- Pushes up the lower die of a 700 bar hydraulic crimping press, with 595 kN over a 32 mm stroke. No permanent set at 875 bar.
- Heights are from the cylinder floor, with the ram at rest.
- Bore: 104 mm, closed all round up to 61 mm; above that only two uprights continue it. Under load each leans in about 0.1 mm (estimate). Floor corner radius: 7 mm.
- Die: half ring, 82 mm outside, 68 mm long, axis at 118 mm. It slides in lengthwise under two 4 mm retainers, which stay 3 mm below its axis.
- Return spring: 70 mm outside, 58 mm long at rest, in the oil. Its upper anchor takes an M8 screw with a copper sealing ring.
- Die latch, 22 mm from the die's middle: a 5 mm finger on a 3 mm pin, 78 mm up and 20 mm aside; a 7.8 mm push button, 80 mm up and 34 mm aside; a 4 mm spring behind the finger.
- Rain, mud, -20 to 40 °C. 400 a year.

The 118 mm from floor to die axis divides into a 58 mm spring pocket, 41 mm of die radius and 19 mm of steel between. The latch's holes go into that steel; the deepest stops 5 mm above the pocket.

The ram is turned from 42CrMo4 bar, milled, hardened and ground. The pocket's wall is 10.65 mm thick at the seal groove: 70 × (47.65² + 37²) / (47.65² − 37²) is 283 MPa, ignoring the oil pressure outside it.

Only the lowest 25 mm fit the bore, with 0.06 mm of play. Above that, 103.6 mm leaves 0.2 mm a side for the leaning uprights. The groove ends 18.6 mm up, so at full stroke the seal is at 51 mm, still in the closed bore. Its 95.3 mm root squeezes a 5 mm O-ring by 13%, with room for a back-up ring.

A 7 mm chamfer keeps the foot off the floor's corner radius. The horns beside the die end 7 mm below its axis, which makes room for the retainers.

The part in build123d (millimetres):

```python
"""Ram. z = 0 is the die's axis, 118 mm above the cylinder floor; +z is up."""

from math import radians, tan
from build123d import *

EDGE, CHAMFER = 0.5, 1
BORE = 104
ANCHOR_HOLE = 8.5
LUG_D = 112.5
DIE_D = 82
DIE_L = 68
HORN_DROP = 7
FLAT_DEPTH, FLAT_R = 51, 2
RETAINER_SCREWS = [(45, -8), (45, 8)]
RAM_LATCH = 27
PIVOT_R = 45
PIVOT_D = 3
PUNCH_D, PUNCH_L = 4, 40  # the pin is driven out from behind
BUTTON_AT = (13, -4)
BUTTON_HOLE = 8
COLLAR_L = 6
BUTTON_STROKE = 2.8
LATCH_Y, SLOT_W, SLOT_R, SLOT_CUTTER, SLOT_SWEEP = -22, 5.3, 52, 32, 16
FINGER_T = 5
FINGER_BACK = -3
LATCH_SPRING_X, LATCH_SPRING_HOLE = -9, 4.2
LATCH_SPRING = dict(wire=0.5, outer=4, active_coils=5, free_length=9.5, fitted_length=7.5, ends="closed")
RAM_D, RAM_L = BORE - 0.06, 118
RAM_CHAMFER, PISTON_L, STEM_D = 7, 25, 103.6  # above its piston the ram is eased, since bore and uprights close in by 0.1 under load
SEAL_ROOT = 95.3
SEAL_W = 7.6
SEAL_Z = 11
POCKET_D, POCKET_H, POCKET_R = 74, 58, 3
CROWN_T = 8
PITCH = {4: 0.7, 6: 1, 8: 1.25}
CORE = {4: 3.3, 6: 5, 8: 6.8}
COUNTERBORE = {6: 11, 8: 14}
TAPPED = {4: 8, 6: 11.5, 8: 13}
DRILLED = {d: TAPPED[d] + 2 * PITCH[d] for d in TAPPED}
CROWN_SINK = RAM_L - POCKET_H - CROWN_T
BUTTON_BACK = -FINGER_T / 2 - COLLAR_L
BUTTON_FLOOR = LATCH_Y - BUTTON_BACK + BUTTON_STROKE
UP, DOWN = (Align.CENTER, Align.CENTER, Align.MIN), (Align.CENTER, Align.CENTER, Align.MAX)
FRONT = Rot(90, 0, 0)
UNDER = Rot(180, 0, 0)


def turned(*profile):
    """The half section of a turned piece, from (radius, height) points; a third number rounds that corner."""
    with BuildSketch(Plane.XZ) as section:
        Polygon(*[corner[:2] for corner in profile], align=None)
        for r, z, radius in [corner for corner in profile if len(corner) == 3]:
            fillet(section.vertices().sort_by_distance((r, z))[0], radius)
    return section.sketch


def point(d, angle=140):
    """The length of a drill's point."""
    return d / 2 / tan(radians(angle / 2))


def blind(d, depth, angle=140):
    with BuildPart() as hole:
        revolve(turned((0, 0), (d / 2, 0), (d / 2, -depth), (0, -depth - point(d, angle))), Axis.Z)
    return hole.part


def tapped(d, depth, core, drilled, angle=140):
    with BuildPart() as hole:
        revolve(turned((0, 0), (d / 2, 0), (d / 2, -depth), (core / 2, -depth), (core / 2, -drilled), (0, -drilled - point(core, angle))), Axis.Z)
    return hole.part


def metric(d, angle=140):
    return tapped(d, TAPPED[d], CORE[d], DRILLED[d], angle)


def latch_place(angle):
    return Rot(0, -angle, 0) * Pos(0, LATCH_Y, -PIVOT_R)


def die_seat(angle):
    """What is cut from the ram for the die: flats, seat, room for the latch, and the retainers' threads."""
    m4, punch_hole, spring_hole = metric(4), blind(PUNCH_D, PUNCH_L, 118), blind(LATCH_SPRING_HOLE, LATCH_SPRING["fitted_length"], 118)
    latch = latch_place(angle)
    with BuildPart() as cut:
        with BuildSketch(Plane.YZ):
            with Locations((DIE_L / 2, -FLAT_DEPTH)):
                RectangleRounded(DIE_L, DIE_L, FLAT_R, align=(Align.MIN, Align.MIN))
            mirror(about=Plane.YZ)
        extrude(amount=LUG_D, both=True)
        Cylinder(DIE_D / 2, DIE_L, rotation=(90, 0, 0))
        with Locations(Pos(0, -DIE_L / 2) * FRONT):
            Cone(DIE_D / 2, DIE_D / 2 + CHAMFER, CHAMFER, align=DOWN)
        with BuildSketch(Plane.XZ.offset(-LATCH_Y)):  # the finger's slot, sawn from inside the seat
            with BuildLine():
                path = CenterArc((0, 0), SLOT_R - SLOT_CUTTER / 2, angle - 90 - SLOT_SWEEP, 2 * SLOT_SWEEP)
            SlotArc(path, SLOT_CUTTER)
        extrude(amount=SLOT_W / 2, both=True)
        with Locations(latch * Pos(0, -LATCH_Y, 0) * FRONT):
            Cylinder(PIVOT_D / 2, DIE_L)
        add(latch * Pos(0, DIE_L / 2 - LATCH_Y, 0) * FRONT * UNDER * punch_hole)
        with Locations(latch * Pos(BUTTON_AT[0], BUTTON_FLOOR - LATCH_Y, BUTTON_AT[1]) * FRONT):
            Cylinder(BUTTON_HOLE / 2, DIE_L, align=UP)
        add(latch * Pos(LATCH_SPRING_X, 0, FINGER_BACK) * spring_hole)
        with Locations(*[(side * x, y, -HORN_DROP) for x, y in RETAINER_SCREWS for side in (-1, 1)]):
            add(m4)
    return cut.part


r, stem, root, foot, seat = RAM_D / 2, STEM_D / 2, SEAL_ROOT / 2, -RAM_L, die_seat(RAM_LATCH)
seal, roof, piston = foot + SEAL_Z, foot + POCKET_H, foot + PISTON_L
with BuildPart() as ram:
    revolve(turned((0, -HORN_DROP), (stem - EDGE, -HORN_DROP), (stem, -HORN_DROP - EDGE), (stem, piston + CHAMFER), (r, piston), (r, seal + SEAL_W), (root, seal + SEAL_W), (root, seal), (r, seal),
                   (r, foot + RAM_CHAMFER), (r - RAM_CHAMFER, foot), (POCKET_D / 2, foot), (POCKET_D / 2, roof, POCKET_R), (0, roof)), Axis.Z)
    add(seat, mode=Mode.SUBTRACT)
    CounterBoreHole(ANCHOR_HOLE / 2, COUNTERBORE[8] / 2, CROWN_SINK)

result = ram.part
```
